The lift's energy chain needs its fixed end held upright on the deck. That is this bracket's only task.

Datum: the deck's top, the chain's middle (x = 0) and the plane of the chain's back (y = 0, with y pointing away from the chain). The chain is 26 wide. Its end connector starts 7 above the deck, is 25 high, and has two countersunk M3 holes at x = ±5, 18 above the deck. Those screws go in from the chain's side.

The deck has M4 threads at x = ±7, y = 11.5. A rubber rim on the deck begins at y = 19, and another lies just in front of y = 0, so nothing may reach forward.

Chain and cables pull or push with 5 N at most. Spills may wet the deck. Quantity: 40 a year.

Five newtons at 18 mm is a small load, so a simple angle will do. It is laser-cut from 2 mm DC01, folded once and zinc plated against spills. At the bend the stress is 5 x 18 / 17 = about 5 MPa.

The upright is 26 wide, like the chain, and 32 high, level with the top of the end connector. Its two holes take M3 clinch nuts, pressed in from behind. The screws enter from the chain's side, and nobody could hold a loose nut at the back.

The toe points away from the chain and is 18 long, which stops 1 short of the rim. Its M4 holes are 4.5. At y = 11.5 the screw heads clear the inside of the bend by about 4.

CAD program (build123d, mm):

```python
"""Chain foot."""

import math
from build123d import *

DOWN = (0, 0, -1)
RIGHT = (1, 0, 0)
FRONT = (0, -1, 0)
HANGING = (Align.CENTER, Align.CENTER, Align.MAX)
CUT = Mode.SUBTRACT
SIDES = (-1, 1)
CLEARANCE = {2.5: 2.9, 3: 3.4, 4: 4.5, 5: 5.5, 6: 6.6, 8: 9}
CLINCH_HOLE = {3: 4.2, 4: 5.4}
DECK_Z = 145
SHEET = 1.5
CHAIN_X = -88
CHAIN_Y = 295
CHAIN_R = 38
CHAIN_W = 26
CHAIN_T = 15
CHAIN_END_Z = (152, 232)
CHAIN_END_L = 25
CHAIN_PAD = 4
CHAIN_SCREWS = [(side * 5, 11) for side in SIDES]
BRACKET_T = 2
CHAIN_FOOT_SCREWS = [(-95, 280), (-81, 280)]


def facing(way, points):
    """Places whose z looks out of a face: for a hole that starts there, or a screw that bears there."""
    return [Plane(origin=point, z_dir=way).location for point in points]


def below(z, points):
    return facing(DOWN, [(x, y, z) for x, y in points])


def relative(points, origin):
    return [(x - origin[0], y - origin[1]) for x, y in points]


def block(x, y, z, mode=Mode.ADD):
    with Locations((sum(x) / 2, sum(y) / 2, sum(z) / 2)):
        Box(abs(x[1] - x[0]), abs(y[1] - y[0]), abs(z[1] - z[0]), mode=mode)


def holes(places, d, depth):
    with Locations(*places):
        Cylinder(d / 2, depth, align=HANGING, mode=CUT)


def corners(sketch, points):
    return [min(sketch.vertices(), key=lambda vertex: math.dist((vertex.X, vertex.Y), point)) for point in points]


def folded(line, t=SHEET):
    """The section of a folded sheet whose middle runs along the line, bent at a radius of one thickness."""
    ways = [(Vector(b) - Vector(a)).normalized() for a, b in zip(line, line[1:])]
    normals = [Vector(-way.Y, way.X) for way in ways]
    mitres = [(a + b) * (t / 2 / (1 + a.dot(b))) for a, b in zip([normals[0], *normals], [*normals, normals[-1]])]
    left, right = [[tuple(Vector(point) + mitre * side)[:2] for point, mitre in zip(line, mitres)] for side in (1, -1)]
    with BuildSketch() as section:
        Polygon(*right, *left[::-1], align=None)
        for k in range(1, len(line) - 1):
            inner, outer = (left[k], right[k]) if ways[k - 1].cross(ways[k]).Z > 0 else (right[k], left[k])
            fillet(corners(section, [inner]), t)
            fillet(corners(section, [outer]), 2 * t)
    return section.sketch


def fold_along_x(line, x, t=SHEET):
    extrude(Plane.YZ.offset(min(x)) * folded(line, t), amount=abs(x[1] - x[0]), dir=RIGHT)


def chain_bracket(x, foot_x, back, toe, height, end_z, foot_screws):
    """An angle that holds an end of the energy chain; x from the chain's middle, y = 0 the face on the chain."""
    mid = BRACKET_T / 2
    with BuildPart() as bracket:
        fold_along_x([(toe, mid), (mid, mid), (mid, height)], foot_x, BRACKET_T)
        block(x, (0, BRACKET_T), (2 * BRACKET_T + 1, height))
        holes(facing(FRONT, [(across, 0, end_z + up) for across, up in CHAIN_SCREWS]), CLINCH_HOLE[3], BRACKET_T)
        holes(below(0, relative(foot_screws, (CHAIN_X, back))), CLEARANCE[4], BRACKET_T)
    return bracket.part


CHAIN_BACK = [CHAIN_Y + side * CHAIN_R + CHAIN_T / 2 + CHAIN_PAD for side in SIDES]

span = (-CHAIN_W / 2, CHAIN_W / 2)

result = chain_bracket(span, span, CHAIN_BACK[0], 18, CHAIN_END_Z[0] + CHAIN_END_L - DECK_Z, CHAIN_END_Z[0] - DECK_Z, CHAIN_FOOT_SCREWS)
```
